Two brass charging pads must be carried, insulated, under a robot's front floor. Origin: robot's centre on the floor; nose toward -x.
- Floor: z 14, in a recess with edge points (-44, ±72), (-75.4, ±82), (-75.4, ±114), (-66, ±125). Pilot holes: (-98, ±16), (-71, ±63). Over each pad the floor has an opening, 7.4 wide, from x -123 to -95.5.
- Pads: 0.5 thick, centred at (-110, ±44.5), each with two legs 4.8 x 0.5 at 9 before and behind. Dock contacts push up with 1.7 N each.
- Bumper: lower edge z 11.5; pushed straight in, it reaches radius 143.9; a knock at a corner also shifts it 3 sideways, to about radius 143.
- Roller guard: begins at x -50.
- Keep free: battery door 43.2 x 101 at x -72; caster, 36 across, at x -115; brush bosses, 10.4 across, at (-95, ±100); finger hollows, 15 across, at (-56, ±60); screw wells at (-120, ±56); the middle 4.8 x 10.6 of the sensor panes, which are 9 x 15, at (-130, ±33), looking down.
- 60,000 a year.

The pads' height decides the thickness. They should stay above the bumper's edge at 11.5, or sills would scrape them. A plate of 1.8 mm under the floor plus 0.5 mm of brass puts their faces at 11.7. ABS insulates, and a flat plate with openings moulds without slides.

The plate's front edge runs at radius 142.5, 1.4 clear of the bumper when that is pushed straight in. After a knock at a corner about 0.5 is left, where an edge at radius 143 would have next to nothing. The rear edge stops 0.4 before the roller guard, and the sides keep 0.4 from the recess.

Each pad's legs pass through slots of 1.2 x 5.2 mm and are folded over on the inside, where the floor's openings leave them room, so the pads need no screws. Four countersunk screws hold the plate. Their heads lie flush with it, at z 12.2, in countersinks of 90 degrees, 5.2 across. Pan heads would hang 2.2 below it, at z 10.0, and sills that pass under the bumper's edge at 11.5 could catch them. A cone wedges the plastic apart, and between the front countersinks and the battery bay only 1.0 of it is left at the face, so the screws are tightened just until they seat.

The openings follow what lies behind: 38.4 mm for the caster, 12 for the brush bosses, 7 for the screws in their wells, and one open bay for battery door and finger hollows. At the sensors the openings are 8 x 14 and lap the panes' rims by 0.5; their edges flare outward at 40 degrees to keep the view free.

CAD program (FreeCAD, mm):

```python
"""Bottom cover."""

import math
import FreeCAD as App
import Part
from FreeCAD import Vector


def polar(r, angle, centre=(0, 0)):
    return centre[0] + r * math.cos(math.radians(angle)), centre[1] + r * math.sin(math.radians(angle))


def pair(*places):
    """Each place on the left, then on the right."""
    return [(x, side * y) for x, y in places for side in SIDES]


SIDES = (-1, 1)
THIN = 1.8
BIG, SMALL = 2.6, 2.2  # thread-forming screws
CLEAR = {BIG: 2.9, SMALL: 2.5}
NOSE = 14
FLANK_X = 6.5
PAN = [(-44, 72), (-75.4, 82), (-75.4, 114), (-66, 125), (-44, 125), (-40, 129.5), (FLANK_X, 129.5), (FLANK_X, 180)]  # where the floor steps down
CORNER_ANGLE = 55.5
TOP_SCREWS = pair(polar(156, CORNER_ANGLE), (21, 142), (-120, 56))
COVER_R, COVER_END, COVER_SCREWS = 142.5, -50.4, pair((-98, 16), (-71, 63))  # a knock at a corner brings the bumper in to about 143
SINK_D, SINK_H = 5.2, 1.2  # countersinks, which keep the screws' heads flush
CASTER_X = -115
FORK_R = 18
PAD_X = -110
PAD_Y = 44.5
PAD_L = 18
LEG_W = 4.8
CELL_X = -72
BATTERY_ROOM = (19.1, 40)
CLIFFS = [(-130, -33, -90), (-130, 33, 90), (-17, -137.5, 0), (-17, 137.5, 0)]  # x, y, angle; the first two look down through this cover
CLIFF_CUP = (15, 9)
BRUSH = (-95, 100)
BRUSH_SHAFT = 7
GRIPS = pair((-56, 60))
GRIP_D = 15


def spread(draft):
    """How far a drafted wall leans over the cover's thickness."""
    return THIN * math.tan(math.radians(draft))


def outline(points, inset, z):
    """A closed wire through the points, which run counter-clockwise, with each side moved in by the inset."""
    points = [Vector(x, y, z) for x, y in points]
    corners = []
    for k, b in enumerate(points):
        u = (b - points[k - 1]).normalize()
        v = (points[(k + 1) % len(points)] - b).normalize()
        corners.append(b + Vector(0, 0, 1).cross(u + v) * (inset / (1 + u.dot(v))))
    return Part.makePolygon(corners + corners[:1])


def plate(points, inset=0, draft=10):
    """A straight-sided plate, narrowing from NOSE down to low."""
    return Part.makeLoft([outline(points, inset + spread(draft), low), outline(points, inset, NOSE)], True, True)


def panel(x0, x1, y0, y1, r, z):
    """A rectangular wire with rounded corners."""
    up = Vector(0, 0, 1)
    return Part.Wire([
        Part.makeLine(Vector(x0 + r, y0, z), Vector(x1 - r, y0, z)),
        Part.makeCircle(r, Vector(x1 - r, y0 + r, z), up, 270, 360),
        Part.makeLine(Vector(x1, y0 + r, z), Vector(x1, y1 - r, z)),
        Part.makeCircle(r, Vector(x1 - r, y1 - r, z), up, 0, 90),
        Part.makeLine(Vector(x1 - r, y1, z), Vector(x0 + r, y1, z)),
        Part.makeCircle(r, Vector(x0 + r, y1 - r, z), up, 90, 180),
        Part.makeLine(Vector(x0, y1 - r, z), Vector(x0, y0 + r, z)),
        Part.makeCircle(r, Vector(x0 + r, y0 + r, z), up, 180, 270),
    ])


def opening(x0, x1, y0, y1, r, draft=10):
    """A rounded opening, widening from NOSE down to low."""
    g = spread(draft)
    return Part.makeLoft([panel(x0 - g, x1 + g, y0 - g, y1 + g, r + g, low), panel(x0, x1, y0, y1, r, NOSE)], True, True)


def round_opening(d, at, draft=10):
    return [Part.makeCone(d / 2 + spread(draft), d / 2, THIN, Vector(x, y, low)) for x, y in at]


def holes(d, at):
    return [Part.makeCylinder(d / 2, THIN, Vector(x, y, low)) for x, y in at]


def raised_plan():
    return [(-200, -180), *[(x, -y) for x, y in PAN[::-1]], *PAN, (-200, 180)]


CLIFF_FRAMES = [App.Placement(Vector(x, y, 0), App.Rotation(Vector(0, 0, 1), angle)) for x, y, angle in CLIFFS]

low, (x, y) = NOSE - THIN, BATTERY_ROOM

cover = Part.makeCone(COVER_R - spread(10), COVER_R, THIN, Vector(0, 0, low))
cover = cover.common(plate(raised_plan(), 0.4))
cover = cover.common(plate([(-200, -118), (COVER_END, -118), (COVER_END, 118), (-200, 118)]))

# the battery's opening runs out through the cover's end, as do the grips
cuts = [opening(CELL_X - x - 3, 0, -y - 11, y + 11, 6)]
cuts += round_opening(2 * FORK_R + 2.4, [(CASTER_X, 0)])
cuts += round_opening(BRUSH_SHAFT + 5, pair(BRUSH))
grip_x, grip_y = GRIPS[1][0] - GRIP_D / 2, GRIPS[1][1] + GRIP_D / 2
cuts.append(opening(grip_x, 0, -grip_y, grip_y, 5))

cup_x, cup_y = (CLIFF_CUP[0] - 1) / 2, (CLIFF_CUP[1] - 1) / 2
cup = opening(-cup_x, cup_x, -cup_y, cup_y, 1, 40)
cuts += [cup.transformed(frame.toMatrix()) for frame in CLIFF_FRAMES[:2]]

for px, py in pair(*((PAD_X + way * PAD_L / 2, PAD_Y) for way in SIDES)):
    cuts.append(Part.makeBox(1.2, LEG_W + 0.4, THIN, Vector(px - 0.6, py - (LEG_W + 0.4) / 2, low)))

cuts += holes(CLEAR[BIG], COVER_SCREWS)
cuts += [Part.makeCone(SINK_D / 2, SINK_D / 2 - SINK_H, SINK_H, Vector(sx, sy, low)) for sx, sy in COVER_SCREWS]
cuts += holes(7, TOP_SCREWS[4:])

for tool in cuts:
    cover = cover.cut(tool)

result = cover.removeSplitter()
Part.show(result)
```
